We need a carrier between an electric motor and the aluminium deck it stands on. It must let us set the tension of the motor's toothed belt. The origin is the motor's axis, and x is the direction in which the belt pulls.

Above it sits the motor, 60 across, with four M4 threads on a circle of 30, at 45° to x. Its 8 mm shaft points down through the carrier and the deck. Below it, the deck has a window 50 along x by 45, and four M4 threads at (±27, ±26). The motor should move 2 mm either way along x.

A second motor with its own carrier stands 72.5 away across x, so stay within 36 of the axis on that side. The belt pulls with up to 400 N, about 24 mm below the carrier. The motor can be taken off for a belt change. An aircraft has two motors, and we build 40 aircraft a year.

Everything here lies in one plane, so a flat plate does the job: 4 mm of 7075-T6, laser-cut, tumbled and anodised.

Four slots, 4.5 wide with 4 mm between their end centres, lie along the belt and give the ±2 mm. Once the tension is right, friction holds it. Four M4 screws at a modest 2 kN each, with a friction of 0.15, resist 1.2 kN, three times the belt's pull.

The motor's screws pass up through 4.5 holes on its circle of 30. Their heads hang in the deck's window, and stay clear of its edge over the whole travel. A central hole of 16 clears the shaft.

The plate measures 70 × 64. Its sides are cut in between the corners, which leaves four arms from the motor to the slots and saves weight. At the slot ends 3.75 mm of metal remains.

The model, in FreeCAD:

```python
"""Motor plate. Its slots let the motor slide, to tension the belt. The motor's face has four M4 on a circle of 30."""

import math

import FreeCAD as App
import Part
from FreeCAD import Vector

CLEAR = {2: 2.4, 2.5: 2.9, 3: 3.4, 4: 4.5, 5: 5.5, 6: 6.6}
MOTOR_BOLT_R = 15
MOTOR_PLATE, MOTOR_PLATE_THICK, MOTOR_PLATE_HOLES, TENSION_TRAVEL = (70, 64), 4, (27, 26), 4


def outline(*corners):
    """A closed outline; the third number rounds that corner."""
    points = [Vector(x, y, 0) for x, y, radius in corners]
    arcs = []
    for i, p in enumerate(points):
        radius = corners[i][2]
        u = (points[i - 1] - p).normalize()
        v = (points[(i + 1) % len(points)] - p).normalize()
        half_angle = u.getAngle(v) / 2
        setback = radius / math.tan(half_angle)
        middle = p + (u + v).normalize() * (radius / math.sin(half_angle) - radius)
        arcs.append((p + u * setback, middle, p + v * setback))
    edges = []
    for i, (start, middle, end) in enumerate(arcs):
        edges.append(Part.LineSegment(arcs[i - 1][2], start).toShape())
        edges.append(Part.Arc(start, middle, end).toShape())
    return Part.Face(Part.Wire(edges))


def both_sides(*half):
    """The corners of an outline that is symmetric about its second axis, from those of one side."""
    return [*half, *[(-c[0], *c[1:]) for c in half[::-1]]]


def both_flanks(*half):
    """The corners of an outline that is symmetric about its first axis."""
    return [*half, *[(c[0], -c[1], *c[2:]) for c in half[::-1]]]


def slot(x, y, travel, width):
    """A slot along x, as a face; travel is between the centres of its ends."""
    a, r = travel / 2, width / 2
    return Part.Face(Part.Wire([
        Part.LineSegment(Vector(x - a, y - r, 0), Vector(x + a, y - r, 0)).toShape(),
        Part.Arc(Vector(x + a, y - r, 0), Vector(x + a + r, y, 0), Vector(x + a, y + r, 0)).toShape(),
        Part.LineSegment(Vector(x + a, y + r, 0), Vector(x - a, y + r, 0)).toShape(),
        Part.Arc(Vector(x - a, y + r, 0), Vector(x - a - r, y, 0), Vector(x - a, y - r, 0)).toShape(),
    ]))


MOTOR_SCREWS = [(x, y) for x in (-MOTOR_PLATE_HOLES[0], MOTOR_PLATE_HOLES[0]) for y in (-MOTOR_PLATE_HOLES[1], MOTOR_PLATE_HOLES[1])]

x, y = MOTOR_PLATE[0] / 2, MOTOR_PLATE[1] / 2
up = Vector(0, 0, MOTOR_PLATE_THICK)
plate = outline(*both_flanks(*both_sides((x - 13, 6, 4), (x, y - 12, 3), (x, y, 4), (x - 16, y, 3), (6, y - 13, 4))[::-1])).extrude(up)

holes = [Part.makeCylinder(8, MOTOR_PLATE_THICK)]
for angle in (45, 135, 225, 315):
    a = math.radians(angle)
    holes.append(Part.makeCylinder(CLEAR[4] / 2, MOTOR_PLATE_THICK, Vector(MOTOR_BOLT_R * math.cos(a), MOTOR_BOLT_R * math.sin(a), 0)))
for sx, sy in MOTOR_SCREWS:
    holes.append(slot(sx, sy, TENSION_TRAVEL, CLEAR[4]).extrude(up))

result = plate.cut(holes)
Part.show(result)
```
